Staples straddle this part inside the plastic arm of a small stapler, and the first is sheared off over its front end. Distances run forward from the arm's hinge, heights from the arm's underside.

The staples are 8.4 mm between the legs, 0.5 mm deep, and ride with their crowns on a level 6.0 mm high; strips 25 mm long come in from the rear. A 1 mm nose plate, with its rear face at 43.25 mm, must be held so that one staple passes behind it and never two. Its foot is 10.6 mm wide, and its ears, 12.2 mm wide, rest at 1.3 mm. The arm offers a seat 13 mm wide and 1.3 mm deep from 3.9 to 45.4 mm, with 2 mm pegs 6.2 mm either side at 8, 24 and 40 mm. A lift spring, 7 mm outside and 5.8 mm inside, pushes up at 19.4 mm with about 6 N. Yearly need: 200,000.

The gap for one staple decides this part: over 0.5 mm, well under 1.0 mm. I set it at 0.6 mm and let a single punch cut both the front edge and the notches that hold the nose plate. With 0.05 mm of play the gap stays between 0.55 and 0.6 mm.

It is a hat section of 0.4 mm DC01, bent in a progressive die and nickelled. The body is 8.1 mm wide, 0.3 mm less than the space between the legs. The flanges run forward past the front edge as two horns, which carry the plate.

The front pair of peg notches has 0.05 mm of play and locates the rail. The others have 0.4 mm, so they don't fight it.

The lift spring fits between the webs, 7.3 mm apart, round a drawn collar of 4.8 mm. At the rear a tongue bent down 30° leads the strip on.

The part in FreeCAD (millimetres):

```python
"""Rail. A steel hat section: the staples straddle it, and each is sheared off over its front edge."""

import math

import FreeCAD as App
import Part
from FreeCAD import Vector

STAPLE_PITCH = 0.5
HINGE_X = 53
HINGE_Z = 11
OPEN = 11
LIFT_X = 33.5
LIFT_LEAN = 5
POCKET_Z, LIFT_L = 3, 16.9  # the lift spring's lower seat and fitted length
DRIVE_X = -43
CHANNEL_W = 9.7
PEG_XS = (-40, -24, -8)
PEG_Y = 6.2
PEG_D = 2
PEG_PLAYS = (0.05, 0.4, 0.4)  # lengthwise: the front pair locates the rail
RAIL_T, RAIL_BEND, RAIL_W, RAIL_H, RAIL_END, FLOOR_W, FLOOR_Z = 0.4, 0.3, 8.1, 6, -4.2, 12.8, 1.3
TONGUE_W, TONGUE_ROOT, TONGUE_L, TONGUE_ANGLE, COLLAR_D, COLLAR_H = 5.5, 0.6, 2.2, 30, 4.4, 1
EXIT, HORN_L, HORN_GAP, HORN_PLAY, HORN_CORNER = 0.6, 1, 11, 0.05, 0.15
PLATE_T = 1
PLATE_X = DRIVE_X - STAPLE_PITCH / 2
FRONT_X, RAIL_X = PLATE_X - PLATE_T, PLATE_X + EXIT
HORN_X = FRONT_X - HORN_L
ARM = App.Placement(Vector(HINGE_X, 0, HINGE_Z), App.Rotation(Vector(0, 1, 0), OPEN))
LIFT = App.Placement(Vector(LIFT_X, 0, POCKET_Z), App.Rotation(Vector(0, 1, 0), LIFT_LEAN))
LIFT_TOP = LIFT.multVec(Vector(0, 0, LIFT_L))
COLLAR_X = ARM.inverse().multVec(LIFT_TOP).x

mid = RAIL_T / 2
top, low = RAIL_H - mid, FLOOR_Z - mid
outer, inner = RAIL_W / 2, RAIL_W / 2 - RAIL_T


def edges_along(shape, axis):
    """The straight edges parallel to axis."""
    return [
        e for e in shape.Edges
        if isinstance(e.Curve, Part.Line) and abs(e.Curve.Direction.dot(axis)) > 0.999
    ]


def nearest_edge(shape, point):
    """The edge whose middle is nearest to point."""
    return min(shape.Edges, key=lambda e: e.CenterOfMass.distanceToPoint(point))


def slot(x, y, length, width, corner):
    """A cutter with rounded corners, centred on x, y."""
    box = Part.makeBox(length, width, RAIL_H, Vector(x - length / 2, y - width / 2, 0))
    return box.makeFillet(corner, edges_along(box, Vector(0, 0, 1)))


section = [
    (-FLOOR_W / 2, FLOOR_Z),
    (-outer, FLOOR_Z),
    (-outer, RAIL_H),
    (outer, RAIL_H),
    (outer, FLOOR_Z),
    (FLOOR_W / 2, FLOOR_Z),
    (FLOOR_W / 2, FLOOR_Z - RAIL_T),
    (inner, FLOOR_Z - RAIL_T),
    (inner, RAIL_H - RAIL_T),
    (-inner, RAIL_H - RAIL_T),
    (-inner, FLOOR_Z - RAIL_T),
    (-FLOOR_W / 2, FLOOR_Z - RAIL_T),
]
wire = Part.makePolygon([Vector(HORN_X, y, z) for y, z in section + section[:1]])
rail = Part.Face(wire).extrude(Vector(RAIL_END - HORN_X, 0, 0))

# Inside of the bends, then outside
rail = rail.makeFillet(RAIL_BEND, [
    e for e in edges_along(rail, Vector(1, 0, 0))
    if abs(e.CenterOfMass.y) < outer + mid and low < e.CenterOfMass.z < top
])
rail = rail.makeFillet(RAIL_BEND + RAIL_T, [
    e for e in edges_along(rail, Vector(1, 0, 0))
    if abs(e.CenterOfMass.y) < outer + mid and not low < e.CenterOfMass.z < top
])

# The flanges run on as two horns beside the exit slot, whose notches hold the nose plate at its distance
rail = rail.cut(slot(HORN_X, 0, 2 * (RAIL_X - HORN_X), CHANNEL_W, HORN_CORNER))
rail = rail.cut(slot(FRONT_X + (PLATE_T + HORN_PLAY) / 2, 0, PLATE_T + HORN_PLAY, HORN_GAP, HORN_CORNER))
for x, play in zip(PEG_XS, PEG_PLAYS):
    for y in (PEG_Y + PEG_D / 2, -PEG_Y - PEG_D / 2):
        rail = rail.cut(slot(x, y, PEG_D + play, 2 * PEG_D + 0.1, PEG_D / 2))

# The tongue leads strip and follower up on to the rail
angle = math.radians(TONGUE_ANGLE)
knee = Vector(RAIL_END + TONGUE_ROOT, 0, top)
tip = knee + Vector(TONGUE_L * math.cos(angle), 0, -TONGUE_L * math.sin(angle))
miter = Vector(mid * math.tan(angle / 2), 0, mid)
side = Vector(mid * math.sin(angle), 0, mid * math.cos(angle))
over, under = knee + miter, knee - miter
wire = Part.makePolygon([
    Vector(RAIL_END, 0, RAIL_H),
    over,
    tip + side,
    tip - side,
    under,
    Vector(RAIL_END, 0, RAIL_H - RAIL_T),
    Vector(RAIL_END, 0, RAIL_H),
])
tongue = Part.Face(wire).extrude(Vector(0, TONGUE_W, 0)).translated(Vector(0, -TONGUE_W / 2, 0))
tongue = tongue.makeFillet(RAIL_BEND + RAIL_T, [nearest_edge(tongue, over)])
tongue = tongue.makeFillet(RAIL_BEND, [nearest_edge(tongue, under)])
rail = rail.fuse(tongue)

# The lift spring stands between the webs, round a drawn collar
collar_l = RAIL_T + COLLAR_H
collar = Part.makeCylinder((COLLAR_D + RAIL_T) / 2, collar_l, Vector(COLLAR_X, 0, RAIL_H - collar_l))
bore = Part.makeCylinder(COLLAR_D / 2, RAIL_H + 1, Vector(COLLAR_X, 0, 0))
rail = rail.fuse(collar).cut(bore)

result = rail.removeSplitter()
Part.show(result)
```
